- Closes the end of a film roller and lets it turn on a fixed axle.
- Roller tube: 18 mm outside, 1 mm wall, sawn from stock, so its bore varies slightly about 16 mm.
- Axle: 6 mm stainless, not turning.
- Endwise: a retaining clip, 11 mm outside, stands 3.6 mm beyond the tube's end. The bush runs against it with 0.6 mm of play.
- Film slides along the tube and must not catch on the bush.
- Load 10 N, turned by hand-drawn film, no grease near food, splashes of water.
- Four in each machine: 8,000 a year.

Dry running beside food points to acetal, and 8,000 a year carries a mould.

The bore is 6.24 mm at the outer face, with slight draft inward, so it turns freely on the 6 mm axle. Over 9 mm of length, 10 N gives only 10 / (6 x 9) = 0.19 MPa.

A plug 6 mm long enters the tube. Because stock bores vary, the plug itself is a light fit and six small ribs, 0.2 mm proud, crush to hold it. Its tip is tapered to find the tube.

The flange is 3 mm thick, which leaves the 0.6 mm of play to the clip. At 17.6 mm across it stays below the tube's surface, so film does not touch it.

A ring-shaped recess from the inner end separates the bearing sleeve from the plug wall. Sleeve and plug walls come out at about 1 to 1.6 mm, which limits sinks, and the gap keeps the crushing ribs from squeezing the bore.

The part in CadQuery (millimetres):

```python
"""Exit bush. Crush ribs take up the scatter of the tube's bore."""

import cadquery as cq

EXIT_D = 18
EXIT_WALL = 1
EXIT_FLANGE = 3
EXIT_AXLE_D = 6
RIB_H = 0.2

bore, plug, flange = EXIT_AXLE_D / 2 + 0.12, EXIT_D / 2 - EXIT_WALL, EXIT_D / 2 - 0.2
bush = (
    cq.Workplane("XZ")
    .polyline([(bore, EXIT_FLANGE), (bore + 0.1, -6), (4.5, -6), (4.7, 1.4), (6.4, 1.4), (6.6, -6), (plug - 0.4, -6),
               (plug - 0.05, -5), (plug, 0), (flange, 0), (flange - 0.1, EXIT_FLANGE)])
    .close()
    .revolve(360, (0, 0, 0), (0, 1, 0))
    .edges(cq.selectors.BoxSelector((-1, -1, 1.3), (1, 1, 1.5)))
    .fillet(0.5)
)
ribs = (
    cq.Workplane("XY")
    .polarArray(plug + RIB_H - 0.55, 0, 360, 6)
    .eachpoint(cq.Solid.makeCone(0.4, 0.55, 4.5, pnt=cq.Vector(0, 0, -4.5)))
)

result = bush.union(ribs)
```
